We need the wheel that takes table tennis balls singly from a chute and pushes them up a tube in a serving robot. Measure from its horizontal axis and the balls' middle plane.

- Balls: 40 mm, with centres on a 58 mm radius. They pass under the axis and leave straight up, anticlockwise as seen from the motor.
- Shaft: 12 mm steel with a flat 4.2 mm from its axis. It runs from a shoulder 2 mm on the motor side of the plane to 20.3 mm on the far side; a bearing flange stands at 20.9.
- Guide wall: at radius 33.5 to 36.5, it comes from the motor side to 3 mm from the plane, and strips the balls off the wheel.
- Drive: up to 30 rpm, limited to 2.4 N m.

It must deliver 90 balls a minute, indoors, without grease. We build 2,000 a year.

Four hooks deliver 90 balls a minute at 22.5 rpm. Three would need the motor's full 30 rpm.

The hooked disc is 4 mm thick, centred on the balls' plane, so it passes the guide wall with 1 mm to spare. Each pocket has a 21 mm radius for the 20 mm radius of the ball. The hook's rounded tip sits 26° behind the ball's centre, so it pushes from below as the ball rises. A ramp before each hook keeps the following ball out until its own pocket arrives.

At the drive's limit a hook sees 2.4 N m / 58 mm = 41 N. The shaft's shoulder stops the wheel 2 mm on the motor side, so the hub extends only to the far side, as far as 20.3 mm. Its flatted bore has 0.5° of draft and is closest at the hooks, with 0.08 mm play, where the load comes in.

Acetal slides on the balls without grease, and moulding forms hooks and flatted bore together.

The part in CadQuery (millimetres):

```python
"""Feed wheel. Four hooks, which lean back and so push the ball up and off; the ramp before each lets one ball in.
The wheel's horizontal axis is drawn as z, which points to the motor; z = 0 is the balls' middle plane. It turns anticlockwise seen from +z."""

import math
import cadquery as cq

DRAFT = 1
RIB_DRAFT = 0.5
FEED_R = 58
HOOKS = 4
POCKET_R = 21
FEED_WHEEL_T = 4
HOOK_TIP, HOOK_RAMP = (58, 26, 4), (27, 15, 35)  # arcs: distance from the axis, degrees behind the pocket, radius
SHAFT_SEAT = (12, -20.3)
SHAFT_FLAT = 4.2
SEAT_PLAY = 0.08


def polar(r, angle, centre=(0, 0)):
    angle = math.radians(angle)
    return (centre[0] + r * math.cos(angle), centre[1] + r * math.sin(angle))


def belt(plane, circles):
    """The outline that a belt encloses, laid anticlockwise round circles (u, v, radius); it passes inside those of negative radius."""
    runs = []
    for (u0, v0, r0), (u1, v1, r1) in zip(circles, circles[1:] + circles[:1]):
        out = math.degrees(math.atan2(v1 - v0, u1 - u0) - math.acos((r0 - r1) / math.hypot(u1 - u0, v1 - v0)))
        runs.append((polar(r0, out, (u0, v0)), polar(r1, out, (u1, v1)), out))
    outline = plane.moveTo(*runs[-1][1])
    for (u, v, r), before, after in zip(circles, runs[-1:] + runs[:-1], runs):
        sweep = (after[2] - before[2]) % 360 - (360 if r < 0 else 0)
        outline = outline.threePointArc(polar(r, before[2] + sweep / 2, (u, v)), after[0]).lineTo(*after[1])
    return outline.close()


def flatted(plane, d, flat):
    """A round of diameter d with a flat at that distance from its middle, on the +v side."""
    half = math.sqrt(d * d / 4 - flat * flat)
    return plane.moveTo(-half, flat).threePointArc((0, -d / 2), (half, flat)).close()


arcs = [(*polar(r, k * 360 / HOOKS - behind), radius) for k in range(HOOKS) for r, behind, radius in (HOOK_RAMP, HOOK_TIP, (FEED_R, 0, -POCKET_R))]
seat, end = SHAFT_SEAT
play = SEAT_PLAY / 2 + (FEED_WHEEL_T / 2 - end) * math.tan(math.radians(RIB_DRAFT))  # the bore is closest under the hooks

# the hooks and the hub narrow toward -z, so they are drawn upward and mirrored
hooks = belt(cq.Workplane("XY", origin=(0, 0, -FEED_WHEEL_T / 2)), arcs).extrude(FEED_WHEEL_T, taper=DRAFT).mirror("XY")
hub = flatted(cq.Workplane("XY"), seat + 7, SHAFT_FLAT + 3.5).extrude(-end, taper=RIB_DRAFT).mirror("XY")
bore = flatted(cq.Workplane("XY", origin=(0, 0, end)), seat + 2 * play, SHAFT_FLAT + play).extrude(FEED_WHEEL_T / 2 - end, taper=RIB_DRAFT)

result = hooks.union(hub).cut(bore)
```
